Design the minute hand for an open wall clock with a small battery movement. Positions are from the shaft's axis.

- The shaft is 4 mm across, with two flats 2.8 mm apart that end in shoulders. The hand rests on these, and a 9 mm cap nut clamps it. The shaft ends 3 mm beyond the shoulders.
- The frame in front of the dial begins at a radius of 257 mm.
- The hour hand, 161 mm long, passes 3.7 mm behind the shoulders' plane at its highest point near the tail.
- The movement should see no more than 0.5 N mm out of balance. A separate weight of up to 3 g may be glued on.
- Gold, and at least 3 mm wide for reading from 10 m.
- It has no glass in front, so it will be touched.
- 2,000 a year.

Weight is the main concern, so the hand is 0.5 mm aluminium 5052. It reaches 238 mm, 19 mm short of the frame, and narrows from a 21 mm leaf to a 6 mm pointer.

The blade pulls with about 3.5 N mm when level. A tail with a 23 mm disc, centred 101 mm behind the axis, gives back 0.9 and offers a place for the weight: 2.4 g there adds 2.4 N mm, which leaves about 0.2.

Flat sheet this thin bends at a touch. Pressed ribs about 1 mm high run along blade and tail and on through the necks into the 28 mm hub, but stop clear of the cap nut.

The outline is laser cut. The slot is broached to 4.05 × 2.85 mm after pressing, so that it fits the flats with 0.05 mm play. That is about 2 degrees of free turn, a third of a minute, until the nut clamps it. Gold anodising barely changes the fit.

The part in OpenSCAD (millimetres):

```openscad
// Minute hand.

$fn = 96;

HAND_T = 0.5;
HUB_D = 28;
// the hollow of a rib, about 1 deep
RIB_R = 2.5;
RIB_ROOT_R = 2;
RIB_SLOPE = 38;
RIB_START = 11;  // the ribs run through the necks into the hub
MINUTE_REACH = 238;
MINUTE_TIP_W = 6;
MINUTE_RIB_END = 230;
MINUTE_LEAF = [[12, 6.5], [36, 9.5], [64, 10.5], [96, 9], [120, 5.5], [140, 3]];
TAIL_L = 101;
TAIL_W = 7;
TAIL_DISC_D = 23;
TAIL_RIB_END = 86;
SLOT_PLAY = 0.05;  // of the minute hand's broached slot on the movement's I-shaft
SHAFT_D = 4;
FLATS_W = 2.8;

ARC_STEPS = 12;     // facets of each arc in a rib's half profile
SPLINE_STEPS = 16;  // facets between two points of a leaf
eps = 0.01;

// Half of a rib's cross-section, from its middle outwards.
module half_rib(skin) {
    half_w = (RIB_ROOT_R + RIB_R) * sin(RIB_SLOPE);
    top = skin + (RIB_ROOT_R + RIB_R) * (1 - cos(RIB_SLOPE));
    foot = skin - HAND_T;
    root_r = RIB_ROOT_R - skin;
    crown_r = RIB_R + skin;

    polygon(concat(
        [[0, foot], [half_w, foot]],
        [for (i = [0 : ARC_STEPS]) let (a = RIB_SLOPE * i / ARC_STEPS)
            [half_w - root_r * sin(a), RIB_ROOT_R - root_r * cos(a)]],
        [for (i = [ARC_STEPS - 1 : -1 : 0]) let (a = RIB_SLOPE * i / ARC_STEPS)
            [crown_r * sin(a), top - crown_r * (1 - cos(a))]]
    ));
}

// The round-ended ridge that a rib is formed on, or with a skin of HAND_T the rib's outside.
module rib(start, end, skin) {
    translate([start, 0, 0])
        rotate([90, 0, 90])
            linear_extrude(end - start) {
                half_rib(skin);
                mirror([1, 0]) half_rib(skin);
            }
    for (x = [start, end])
        translate([x, 0, 0])
            rotate_extrude()
                half_rib(skin);
}

// Length along the chords of p up to point i.
function chord_length(p, i) =
    i == 0 ? 0 : chord_length(p, i - 1) + norm(p[i] - p[i - 1]);

// Slope at the first of four points, of the cubic through them all.
function end_slope(p, t) =
    let (part = [for (j = [1 : 3]) let (k = j % 3 + 1, l = (j + 1) % 3 + 1)
        (p[j] - p[0]) / (t[j] - t[0])
            * (t[0] - t[k]) / (t[j] - t[k])
            * (t[0] - t[l]) / (t[j] - t[l])])
    part[0] + part[1] + part[2];

// Slopes m that make the curvature run on through the inner points, by iteration.
function smooth_slopes(p, t, m, rounds = 50) =
    rounds == 0 ? m : smooth_slopes(p, t,
        [for (i = [0 : len(p) - 1])
            i == 0 || i == len(p) - 1 ? m[i] :
            let (a = t[i] - t[i - 1], b = t[i + 1] - t[i])
            (3 * (b / a * (p[i] - p[i - 1]) + a / b * (p[i + 1] - p[i]))
                - b * m[i - 1] - a * m[i + 1]) / (2 * (a + b))],
        rounds - 1);

// Cubic spline through the points p.
function spline(p) =
    let (
        n = len(p) - 1,
        t = [for (i = [0 : n]) chord_length(p, i)],
        first = end_slope([for (i = [0 : 3]) p[i]], [for (i = [0 : 3]) t[i]]),
        last = end_slope([for (i = [0 : 3]) p[n - i]], [for (i = [0 : 3]) t[n - i]]),
        m = smooth_slopes(p, t,
            [for (i = [0 : n]) i == 0 ? first : i == n ? last : [0, 0]])
    )
    concat(
        [for (i = [0 : n - 1], s = [0 : SPLINE_STEPS - 1])
            let (u = s / SPLINE_STEPS, v = 1 - u, h = t[i + 1] - t[i])
            (1 + 2 * u) * v * v * p[i] + u * v * v * h * m[i]
                + u * u * (3 - 2 * u) * p[i + 1] - u * u * v * h * m[i + 1]],
        [p[n]]
    );

// The swelling blade of a hand, alike on both sides of x.
module leaf(points) {
    outline = concat([[0, 0]], spline(points), [[points[len(points) - 1][0], 0]]);
    polygon(outline);
    mirror([0, 1]) polygon(outline);
}

MINUTE_RIBS = [[RIB_START, MINUTE_RIB_END], [-TAIL_RIB_END, -RIB_START]];

module minute_blank() {
    linear_extrude(HAND_T) {
        circle(d = HUB_D);
        leaf(MINUTE_LEAF);
        // tip
        hull()
            for (x = [MINUTE_TIP_W / 2, MINUTE_REACH - MINUTE_TIP_W / 2])
                translate([x, 0]) circle(d = MINUTE_TIP_W);
        // tail
        translate([-TAIL_L, -TAIL_W / 2]) square([TAIL_L, TAIL_W]);
        translate([-TAIL_L, 0]) circle(d = TAIL_DISC_D);
    }
}

// The minute I-shaft's end, a little longer than the hand is thick.
module flatted(play = 0) {
    translate([0, 0, -eps])
        linear_extrude(HAND_T + 2 * eps)
            intersection() {
                circle(d = SHAFT_D + play);
                square([2 * SHAFT_D, FLATS_W + play], center = true);
            }
}

// The blank, given as the child, with its ribs pressed in.
module hand(ribs) {
    difference() {
        union() {
            children();
            for (span = ribs) rib(span[0], span[1], HAND_T);
        }
        for (span = ribs) rib(span[0], span[1], 0);
    }
}

difference() {
    hand(MINUTE_RIBS) minute_blank();
    flatted(SLOT_PLAY);
}
```
